An underwater vehicle holds a measuring head out in front on an 8 mm steel rod, and this part ties that rod to the deck. The deck's top is the datum. Two angles stand on it, 20 mm apart, each 26 mm high with a 5.5 mm hole 15 mm up. The rod points forward and 2.5° below level. Technicians must be able to set its height between about 30 and 90 mm, in steps of 20 mm or less, and to slide it fore and aft, with one hex key. The head's tip is 414 mm ahead. If it catches, the thrusters can load it with 70 N up or down, or 99 N sideways. The part is always wet with sea water, and ten are built a year.

A plain post does it: 20 mm square bar of 6061-T6, sawn to 100 mm, drilled, tapped and anodised. It fills the gap between the angles and stands flat on the deck, so the single M5 bolt through its 5.5 mm cross hole cannot act as a hinge.

Five 8.1 mm bores, 15 mm apart, lie 30 to 90 mm above the deck, all drilled at the 2.5° droop. Each has its own M5 thread from the side, so one pinch screw moves with the rod and locks both height and reach.

The bores are the weak sections, with 11.9 mm of width left. Up or down, 70 × 414 = 29,000 N mm over 793 mm³ gives 37 MPa. Sideways, 41,000 N mm twists the post; the tapped wall beside a bore takes about 2,900 N on 89 mm², or 33 MPa in shear. Both are modest for this alloy.

The part in build123d (millimetres):

```python
"""Probe post. It stands flat on the deck; each of its five bores takes the rod, and has a thread for the pinch screw.
z = 0 is the axis of the cross bolt, 15 mm above the deck; the rod points to -y."""

from build123d import *

CLEAR = {3: 3.4, 4: 4.5, 5: 5.5, 6: 6.6, 8: 9.0}
DECK_TOP = 233
PROBE_Z = 248
PROBE_DROOP = 2.5
POST = 20
POST_Z = (DECK_TOP - PROBE_Z, 85)
POST_HOLES = (15, 30, 45, 60, 75)
PROBE_ROD_D = 8
HANGING = (Align.CENTER, Align.CENTER, Align.MAX)
LEFT = (-1, 0, 0)
FRONT = (0, -1, 0)
UP = (0, 0, 1)


def at(origin=(0, 0, 0), z=UP, x=None):
    return Location(Plane(origin, x_dir=x, z_dir=z))


def facing(way, points):
    return [at(point, way) for point in points]


def block(xs, ys, zs, mode=Mode.ADD):
    with Locations((sum(xs) / 2, sum(ys) / 2, sum(zs) / 2)):
        Box(abs(xs[1] - xs[0]), abs(ys[1] - ys[0]), abs(zs[1] - zs[0]), mode=mode)


def holes(d, depth, places):
    """Each hole goes into the face at its place, against the place's z."""
    with Locations(*places):
        Cylinder(d / 2, depth, align=HANGING, mode=Mode.SUBTRACT)


def aimed(z):
    """The rod's frame in one of the post's holes."""
    return Pos(0, 0, z) * Rot(PROBE_DROOP, 0, 0)


with BuildPart() as post:
    block((-POST / 2, POST / 2), (-POST / 2, POST / 2), POST_Z)
    holes(PROBE_ROD_D + 0.1, 2 * POST, [aimed(z) * at((0, -POST, 0), FRONT) for z in POST_HOLES])
    holes(CLEAR[5], POST, [at((-POST / 2, 0, 0), LEFT)])
    holes(5, POST / 2, facing(LEFT, [(-POST / 2, 0, z) for z in POST_HOLES]))

result = post.part
```
